This is the top bar of a glazed door leaf on a locked hospital cart. The leaf is 282.5 mm wide and 20 mm thick.

Measure from the bar's middle and its upper edge. The two upright bars of the leaf butt against it from below; each has an M5 thread in its end, 130.25 mm from the middle. The hinge pivot stands on top of the bar on one of those lines. A 3 mm clear pane enters from below by 5 mm. A steel catch is screwed to the inner face with two M4 screws, 11 mm below the upper edge and 74.25 and 108.25 mm from the middle, on the side away from the hinge. If someone forces the door, each of these screws pulls with 1,200 N.

Leaves are hinged left and right in equal numbers, and I don't want two versions. Four to a cart, 800 a year.

One hollow section can serve all the bars of a leaf, so I saw this one from a 30 × 20 mm 6063 profile with 1.3 mm walls and a groove for the pane, 3.4 mm wide and 7 mm deep.

Screws would crush such thin walls. The profile therefore has two solid spines, 8 mm thick, that cross 11 mm below the upper edge. The corner screws run down through one, in 5.5 mm holes at 130.25 mm. The catch's M4 threads are cut into the other, 14 mm deep. A 12 mm screw through a 3 mm catch finds about 8 mm of metal there, before it reaches the small port where the spines cross. 1,200 N over π × 4 × 8 × 0.5 = 50 mm² of thread is 24 MPa, which the alloy holds.

The catch's holes are repeated at the other end. That costs two more tapped holes, and the same bar then fits left and right leaves.

CAD program (build123d, mm):

```python
"""Door head. The top bar of a leaf, tapped for the catch (the strike) at both ends, so that it serves either hand.
The bar lies along Z. The origin is at its middle, 11 mm below the upper edge; +X points down, and +Y to the inner face."""

import functools
import math
from build123d import *

PROFILE = 45
POST_Y = 310
END_RAIL_L = 2 * POST_Y - PROFILE
PANE_T = 3
DOOR_BAR_W = 30
DOOR_T = 20
DOOR_SIDE_GAP = 4
DOOR_MEET_GAP = 2
DOOR_WALL = 1.3
DOOR_SPINE = 8
DOOR_EDGE_R = 1.5
DOOR_PORT_U = 11
DOOR_PORT_D = 4.2
DOOR_GROOVE_W = PANE_T + 0.4
DOOR_GROOVE_L = 7
DOOR_W = END_RAIL_L / 2 - DOOR_SIDE_GAP - DOOR_MEET_GAP / 2
STRIKE_U = 50
STRIKE_PITCH = 34
STRIKE_THREAD_L = 14
CLEAR = {3: 3.4, 4: 4.5, 5: 5.5, 6: 6.6, 8: 9}
TAP_DRILL = {3: 2.5, 4: 3.3, 5: 4.2, 6: 5, 8: 6.8, 12: 10.2}
X, Y, Z = Vector(1, 0, 0), Vector(0, 1, 0), Vector(0, 0, 1)


def facing(point, way):
    """A place at point, with its +Z along way."""
    return Plane(origin=point, z_dir=way).location


def turned(points):
    """A body of revolution about Z through the (radius, z) corners."""
    with BuildPart() as body:
        with BuildSketch(Plane.XZ):
            Polygon(*points, align=None)
        revolve(axis=Axis.Z)
    return body.part


def blind(d, depth, drill=None):
    """What a drill leaves below z = 0, with its 140 degree point. With a tap drill: a thread of that depth over a deeper core hole."""
    core, deep = (drill, depth + 3 * (d - drill)) if drill else (d, depth)
    step = [(core / 2, -depth), (d / 2, -depth)] if drill else []
    return turned([(0, 0), (0, -deep - core / 2 * math.tan(math.radians(20))), (core / 2, -deep), *step, (d / 2, 0)])


def tapped(size, depth):
    return blind(size, depth, TAP_DRILL[size])


@functools.cache
def door_profile():
    """Hollow bar with a screw port on the origin, two spines that bear the cross screws, and a groove for the pane on +X."""
    inner = DOOR_BAR_W - DOOR_PORT_U
    with BuildSketch() as hollow:
        with Locations((DOOR_BAR_W / 2 - DOOR_PORT_U, 0)):
            RectangleRounded(DOOR_BAR_W - 2 * DOOR_WALL, DOOR_T - 2 * DOOR_WALL, 0.5)
        Rectangle(2 * DOOR_BAR_W, DOOR_SPINE, mode=Mode.SUBTRACT)
        Rectangle(DOOR_SPINE, DOOR_T, mode=Mode.SUBTRACT)
    with BuildSketch() as section:
        with Locations((DOOR_BAR_W / 2 - DOOR_PORT_U, 0)):
            RectangleRounded(DOOR_BAR_W, DOOR_T, DOOR_EDGE_R)
        with Locations((inner, 0)):
            Rectangle(2 * DOOR_GROOVE_L, DOOR_GROOVE_W, mode=Mode.SUBTRACT)
        add(hollow.sketch, mode=Mode.SUBTRACT)
        Circle(DOOR_PORT_D / 2, mode=Mode.SUBTRACT)
    return section.sketch


DOOR_CORNER_Z = DOOR_W / 2 - DOOR_PORT_U
STRIKE_HOLES = [DOOR_W / 2 - STRIKE_U + s * STRIKE_PITCH / 2 for s in (1, -1)]


def make_door_bar():
    with BuildPart() as bar:
        extrude(door_profile(), DOOR_W / 2, both=True)
        with Locations(*[facing(Z * s * DOOR_CORNER_Z, X) for s in (1, -1)]):
            Hole(CLEAR[5] / 2)
    return bar.part


with BuildPart() as bar:
    add(make_door_bar())
    with Locations(*[facing((0, DOOR_T / 2, s * z), Y) for z in STRIKE_HOLES for s in (1, -1)]):
        add(tapped(4, STRIKE_THREAD_L), mode=Mode.SUBTRACT)

result = bar.part
```
